The supply lugs of a main breaker stay live when it is switched off. This guard closes the end of the case where the cables enter.
- Datum: x from the breaker's centre line, depth from its back.
- End face to cover: 114.3 mm wide, 64.3 deep.
- Cables: three, 1 AWG to 300 kcmil, at x = -38.1, 0 and 38.1, depth 27.5.
- Arc gas leaves through a duct over each cable, 25 mm wide, depth 53 to 60.3. It must get out without reaching the cables.
- Keyholes in the case at x = -19.05 and 19.05 run through its whole depth: 5 mm round, centres 3.4 mm inside the end face, with a 3 mm neck. Toward the back they narrow to 4 and 2 mm. Use them to hold the guard and to separate the poles.
- Fitted by hand from the front; self-extinguishing.
- Make 6,000 a year.

One opening has to close round cables of very different thickness, which calls for something elastic. Chloroprene rubber does that and puts itself out after a flame. It also lets the beaded keys be stripped off the mould's core.

At each cable a diaphragm 23 mm across is thinned to 1 mm. Three crossing slits, 20 mm long and 1.2 wide, divide it into six flaps that bend inward and close round the cable.

The guard is 6 mm thick at its rims and between the poles, and pockets leave a 2 mm wall elsewhere. A 2 mm rib in the pockets lies between each gas duct and its cable. Nine vents, 6 x 7.3 mm, open the ducts to the outside.

Two keys fill the keyholes over nearly the whole depth, so the joint between guard and case is no straight path from pole to pole. Their web is 1.9 mm thick. The bead is 5.1 mm across for the front 5.3 mm, where it grips the 5 mm hole. Behind that it starts at 4.9 mm and tapers with the hole, so it slides in easily.

The model, in CadQuery:

```python
"""Line shield. It lies on the breaker's line end at z = 0, with the breaker's depth along -y."""

import math
import cadquery as cq

DRAFT = 0.5
POLE = 38.1
POLE_XS = (-POLE, 0, POLE)
CASE_W = 114.3
CASE_L = 177.8
CASE_X, CASE_Y = CASE_W / 2, CASE_L / 2
BED_H = 8
PARTING_H = 46
CEILING_H = 60.3
END_H = 64.3
CHAMBERS = [(-53.6, -21.6), (-16.5, 16.5), (21.6, 53.6)]
KEY_Y = 85.5
KEY_D = 5
KEY_WEB = 1.9
SHIELD_T = 6
ENTRY_RING, ENTRY_D, ENTRY_SLIT, ENTRY_SLITS = 27, 23, (20, 1.2), 3
POLE_VENTS, VENT_W = (-8.5, 0, 8.5), 6
VENT_XS = [x + dx for x in POLE_XS for dx in POLE_VENTS]
LUG_BARRIER_T = 1.5
KEY_LAND_H = 12
LINE_T = 4
LINE_LUG_H = 39.5
LINE_BORE_H = 15.5
LINE_LUG_TOP = BED_H + LINE_T + LINE_LUG_H
DUCT_H = LINE_LUG_TOP + LUG_BARRIER_T


def tan(angle):
    return math.tan(math.radians(angle))


def block(x0, x1, y0, y1, z0, z1, r, draft=0):
    """A block with rounded corners; with draft it narrows from z0 to z1."""
    face = cq.Sketch().rect(x1 - x0, y1 - y0).vertices().fillet(r)
    return (
        cq.Workplane("XY", origin=((x0 + x1) / 2, (y0 + y1) / 2, z0))
        .placeSketch(face)
        .extrude(z1 - z0, taper=draft)
    )


entry = -(BED_H + LINE_T + LINE_BORE_H)
shield = block(-CASE_X, CASE_X, -END_H, 0, 0, SHIELD_T, 1.5, DRAFT)

# A rib parts each gas duct from its cable
for x0, x1 in CHAMBERS:
    for y0, y1 in ((2 - END_H, -DUCT_H), (2 - DUCT_H, -2)):
        shield = shield.cut(block(x0 - 1.3, x1 + 1.3, y0, y1, 0, SHIELD_T - 2, 1, DRAFT))

# Slit diaphragms close round the cables
entries = [(x, entry) for x in POLE_XS]
shield = shield.union(
    cq.Workplane("XY", origin=(0, 0, SHIELD_T)).pushPoints(entries).circle(ENTRY_RING / 2).extrude(1)
)
shield = shield.cut(
    cq.Workplane("XY", origin=(0, 0, SHIELD_T - 1)).pushPoints(entries).circle(ENTRY_D / 2).extrude(2)
)
for i in range(ENTRY_SLITS):
    shield = shield.cut(
        cq.Workplane("XY").pushPoints(entries).slot2D(*ENTRY_SLIT, angle=i * 360 / ENTRY_SLITS).extrude(SHIELD_T)
    )

for x in VENT_XS:
    shield = shield.cut(
        block(x - VENT_W / 2, x + VENT_W / 2, -CEILING_H - 0.5, -DUCT_H - 0.5, SHIELD_T - 2, SHIELD_T, 1)
    )

# Beaded keys are pushed down the keyholes, grip in the cover, and part the poles over the case's whole depth
depth, land = KEY_Y - CASE_Y, PARTING_H + KEY_LAND_H
grip_r, land_r = (KEY_D + 0.1) / 2, (KEY_D - 0.1) / 2
for x in (-POLE / 2, POLE / 2):
    web = cq.Workplane("XY", origin=(x, 0, depth)).box(
        KEY_WEB, END_H - 1, -depth, centered=(True, False, False)
    ).translate((0, 1 - END_H, 0))
    bead = (
        cq.Workplane("XY", origin=(x, 0, depth))
        .polyline([
            (0, 1 - END_H),
            (grip_r, 1 - END_H),
            (grip_r, -land),
            (land_r, -land),
            (land_r - land * tan(DRAFT), 0),
            (0, 0),
        ])
        .close()
        .revolve(360, (0, 0, 0), (0, 1, 0))
    )
    shield = shield.union(web).union(bead)

result = shield
```
